This plate, 300 a year, joins a disinfection robot's base to its cabinet; positions are mm behind the drive axle, then right of centre. Eight M8 pillars support it at (-70, ±84), (56, ±80), (184, ±172), (394, ±128), and M8 posts stand on it at (-91, ±133), (362, ±133), bringing 550 N and a 100 N side push 920 higher. It carries a computer (M4: -26, ±82), converter (M4: 124, 88/176), contactor (M4: 179, -96/-154), driver (M4: 319, -42/102), circuit board (M3: 99/179/259, ±70) and, underneath, a junction block (M5: 314, ±52), passes 40 mm grommets at (64, 0), (379, -80), (246, 145), roofs a lidar slot whose nose is 177 ahead, 383 wide, R44, and takes M3 side screws at 94 and 224 from a cover 400.6 wide inside, and an M3 x 6 screw in each edge of the nose at -130.

The front posts miss their pillars by 53 mm, and this sets the thickness. One post brings 550 / 4 = 138 N plus 100 × 920 / 266 / 2 = 173 N from the side push. That bends the plate with 16.5 N m. A strip 60 mm wide, less its 9 mm hole, and 6 mm thick sees 54 MPa, well below the proof stress of 5052-H32.

Six millimetres also lets the electronics screw straight into tapped holes, and gives room for M3 threads, 10 mm deep, in the edges for the side cover. The plate is 400.5 wide there, so the cover fits closely and is drawn against metal.

It is laser-cut flat, tapped, and powder coated with the threads masked, against peroxide. The front follows the nose and forms the slot's roof. A window of 150 x 120 mm under the circuit board saves weight and leaves its solder side open. Behind, the plate narrows to 308 mm.

CAD program (CadQuery, mm):

```python
"""Top plate. x runs to the rear and y to the right; x = 0 lies 16 ahead of the drive axle, and z = 0 is the plate's underside, PLATE_Z above the floor."""

import math
import cadquery as cq

WALL = 3
DRAFT = 1.2  # of the base's upright walls
CLEAR = {3: 3.4, 4: 4.5, 5: 5.5, 6: 6.6, 8: 9, 10: 11}
BASE_FRONT, BASE_HALF = -163, 205
NOSE_R = 46
NOSE_TAPER, NOSE_END, NOSE_BLEND = 12, -15, 600
SPLIT_Z = 150
PLATE_Z, PLATE_T = 226, 6  # top plate, the slot's roof
PLATE_TOP = PLATE_Z + PLATE_T
EDGE_SCREW_X = -114  # in the top plate's edge
SHOULDER_KNEE = 300
LIDAR_DECK_END = 48
SHOULDER_SCREWS, EDGE_THREAD = (110, 240), 10  # the side cover's screws, and the depth of the threads in the edges
CROWN_SEAM = 426
HANDLE_X = 378
NOSE_PILLARS = [(-54, s * 84) for s in (-1, 1)]  # they take the front posts' load down to the front castors, behind the lidar's field
PILLARS = [(x, s * y) for x, y in ((72, 80), (200, 172), (410, 128)) for s in (-1, 1)] + NOSE_PILLARS
SHEET = 2  # folded pieces without a thickness of their own
DRIVER, CONTACTOR = ((335, 30), (97, 130, 32), (1, 4)), ((195, -125), (36, 44, 48), (1, 3))
COMPUTER, CONVERTER = ((-10, 0), (120, 150, 50), (1, 7)), ((140, 132), (64, 74, 32), (1, 2))
JUNCTION = ((345, -35), (36, 90, 24), (2, 9))
BASE_JUNCTION = ((330, 0), *JUNCTION[1:])  # under the top plate
BOARD_X = 195
BOARD = (170, 150, 1.6)
BOARD_HOLES = [(x, y) for x in (-80, 0, 80) for y in (-70, 70)]
POST = 30
POST_X = (-75, HANDLE_X)
POST_Y = 133
POSTS = [(x, s * POST_Y) for x in POST_X for s in (-1, 1)]
TRAY_HALF = POST_Y + POST / 2 + SHEET
GROMMET_HOLE = 40
PLATE_WAYS = [(80, 0), (395, -80)]
DRAIN_WAY = (262, 145)


def tan(angle):
    return math.tan(math.radians(angle))


def both_sides(*corners):
    """A flat piece that is symmetric about y = 0, from the corners (x, y, radius) of one side."""
    points = [(x, -y) for x, y, _ in corners] + [(x, y) for x, y, _ in reversed(corners)]
    outline = cq.Sketch().polygon([*points, points[0]])
    for x, _, r in corners:
        if r:
            outline = outline.vertices().filter(lambda v: abs(v.X - x) < 0.01).fillet(r).reset()
    return cq.Workplane("XY").placeSketch(outline).extrude(PLATE_T)


def lean(z):
    """How far the base's wall stands in at height z above the floor."""
    return abs(z - SPLIT_Z) * tan(DRAFT)


def feet_of(box):
    (x, y), (_, width, _), _ = box
    return [(x, y + s * (width / 2 + 7)) for s in (-1, 1)]


BOARD_SCREWS = [(BOARD_X + x, y) for x, y in BOARD_HOLES]
PLATE_THREADS = {3: BOARD_SCREWS, 4: [at for box in (COMPUTER, CONVERTER, DRIVER, CONTACTOR) for at in feet_of(box)], 5: feet_of(BASE_JUNCTION)}
INSET = lean(PLATE_TOP)
PLATE_HALF = BASE_HALF - INSET - WALL - 0.05


def plate_edge():
    """On the top plate's right edge, where the nose tapers; z points out."""
    taper = NOSE_TAPER / (NOSE_END - BASE_FRONT)
    out = cq.Vector(-taper, 1, 0).normalized()
    at = cq.Vector(EDGE_SCREW_X, BASE_HALF - (NOSE_END - EDGE_SCREW_X) * taper, PLATE_T / 2)
    return cq.Plane(origin=at - out * INSET, normal=out)


# the nose follows the base's wall, INSET within its plan
slant = math.degrees(math.atan2(NOSE_TAPER, NOSE_END - BASE_FRONT))
nose = both_sides(
    (BASE_FRONT + INSET, BASE_HALF - NOSE_TAPER - INSET * tan(45 - slant / 2), NOSE_R - INSET),
    (NOSE_END + INSET * tan(slant / 2), BASE_HALF - INSET, NOSE_BLEND - INSET),
    (LIDAR_DECK_END - 10, BASE_HALF - INSET, 0),
)

# the rear stands inside the side covers and narrows behind the shoulders
rear = both_sides(
    (0, PLATE_HALF, 0),
    (SHOULDER_KNEE - 10, PLATE_HALF, 10),
    (SHOULDER_KNEE + 40, TRAY_HALF + 4, 20),
    (CROWN_SEAM, TRAY_HALF + 4, 10),
)

plate = nose.union(rear)

holes = {CLEAR[8]: PILLARS + POSTS, GROMMET_HOLE: [*PLATE_WAYS, DRAIN_WAY], **PLATE_THREADS}
for d, spots in holes.items():
    plate = plate.faces(">Z").workplane(origin=(0, 0, 0)).pushPoints(spots).hole(d)

# window under the board
window = (
    cq.Workplane("XY")
    .center(BOARD_X, 0)
    .rect(BOARD[0] - 20, BOARD[1] - 30)
    .extrude(PLATE_T)
    .edges("|Z").fillet(12)
)

# threads in the edges
threads = (
    cq.Workplane("XZ", origin=(0, PLATE_HALF, 0))
    .pushPoints([(x, PLATE_T / 2) for x in SHOULDER_SCREWS])
    .circle(3 / 2)
    .extrude(EDGE_THREAD)
    .union(cq.Workplane(plate_edge()).circle(3 / 2).extrude(-EDGE_THREAD))
)

result = plate.cut(window).cut(threads).cut(threads.mirror("XZ"))
```
